Under the head of an M4 terminal screw, this part presses one copper wire of 1.5 to 6 mm² on each side of the screw against a flat brass bar, with about 1500 N at full torque. It must rise with the screw as that is backed off, without turning: from the screw's axis, plastic walls stand 5.4 mm to each side, and the part may reach 5 mm towards the wire's entry. The screw has a neck 3.4 mm in diameter and 1.9 mm long between its head and its 4 mm thread, partly taken up by a captive washer of 0.5 mm; 120,000 are needed a year.

A flat washer would let round wires slip out sideways, so the plate is formed with two grooves. A keel runs down the middle and a 45° lip closes each edge. The roof over each groove is flat, which gives the washer a seat.

It is stamped from 1 mm S355 strip and zinc plated. At 10.4 mm wide it has 0.2 mm to each wall, so it can slide up but not turn. It is 10 mm long and 1.6 mm high.

The 4.2 mm hole passes over the thread. Two dents beside it then push lugs inward until they stand 3.6 mm apart. That is wider than the neck and narrower than the thread, so the thread's end lifts the plate. The neck leaves 1.9 − 0.5 − 1 = 0.4 mm of free play, enough for the screw to turn in the plate. Staking needs no extra piece to keep the two together.

The dents are in the underside of the flat roofs, from 0.6 to 0.9 mm above the plate's foot. In the top face they couldn't be struck: they lie at most 3.2 mm from the axis, and with the screw in place the 9 mm washer covers that. From below, a hollow punch slipped over the thread reaches them. It needs two teeth 1 mm long, one on each side of the keel, as a full ring would strike the keel first. Each dent takes 2 mm out of the 10 mm of roof over a wire.

The part in OpenSCAD (millimetres):

```openscad
// Pressure plate. Two lugs are staked in round the screw's neck, so that the plate rises with it.

$fn = 96;
eps = 0.01;

// formed from strip, so its top dips over the keel
PLATE_W = 10.4;
PLATE_T = 1;
PLATE_H = 1.6;
PLATE_L = 10;
PLATE_HOLE_D = 4.2;
PLATE_BEND_R = 0.4;
PLATE_SLOPE = 45;
PLATE_FOOT = 0.4;
// lugs staked from below, since the washer covers the top
LUG_GAP = 3.6;
DENT_PITCH = 5.4;
DENT_W = 0.7;
DENT_L = 2;
DENT_DEEP = 0.3;

// Points of an arc from angle a0 to a1.
function arc(x, z, r, a0, a1) =
    let (n = ceil($fn * abs(a1 - a0) / 360))
    [for (i = [0:n]) let (a = a0 + (a1 - a0) * i / n) [x + r * cos(a), z + r * sin(a)]];

// Two wire grooves, flat under the screw's head: a keel in the middle, and a sloping lip at each edge.
module plate_section() {
    mid_r = PLATE_BEND_R + PLATE_T / 2;
    top = PLATE_H - PLATE_T / 2;
    edge = PLATE_W / 2 - PLATE_FOOT + PLATE_T / 2 / sin(PLATE_SLOPE);
    keel = PLATE_T / 2 + mid_r - mid_r / cos(PLATE_SLOPE);
    knee = (top - keel) / tan(PLATE_SLOPE);
    crown = edge - top / tan(PLATE_SLOPE);

    // centres of the bends
    setback = mid_r * tan(PLATE_SLOPE / 2);
    knee_x = knee + setback;
    crown_x = crown - setback;
    bend_z = top - mid_r;
    keel_z = PLATE_T / 2 + mid_r;

    // The strip's skin at height d over its middle, from left to right.
    function skin(d) = concat(
        [[-edge - d * sin(PLATE_SLOPE), d * cos(PLATE_SLOPE)]],
        arc(-crown_x, bend_z, mid_r + d, 90 + PLATE_SLOPE, 90),
        arc(-knee_x, bend_z, mid_r + d, 90, 90 - PLATE_SLOPE),
        arc(0, keel_z, mid_r - d, 270 - PLATE_SLOPE, 270 + PLATE_SLOPE),
        arc(knee_x, bend_z, mid_r + d, 90 + PLATE_SLOPE, 90),
        arc(crown_x, bend_z, mid_r + d, 90, 90 - PLATE_SLOPE),
        [[edge + d * sin(PLATE_SLOPE), d * cos(PLATE_SLOPE)]]
    );

    upper = skin(PLATE_T / 2);
    lower = skin(-PLATE_T / 2);

    intersection() {
        polygon(concat(upper, [for (i = [len(lower) - 1:-1:0]) lower[i]]));
        translate([-PLATE_W / 2, 0])
            square([PLATE_W, 2 * PLATE_H]);
    }
}

// The hole for the screw, with a lug left standing at each side of the neck.
module neck_hole() {
    translate([0, 0, -eps])
        linear_extrude(PLATE_H + 2 * eps)
            intersection() {
                circle(d = PLATE_HOLE_D);
                square([LUG_GAP, PLATE_L], center = true);
            }
}

// In the underside of the flat roofs, where a hollow punch reaches them past the thread.
module dents() {
    for (x = [-DENT_PITCH / 2, DENT_PITCH / 2])
        translate([x - DENT_W / 2, -DENT_L / 2, PLATE_H - PLATE_T - eps])
            cube([DENT_W, DENT_L, DENT_DEEP + eps]);
}

difference() {
    rotate([90, 0, 0])
        linear_extrude(PLATE_L, center = true)
            plate_section();
    neck_hole();
    dents();
}
```
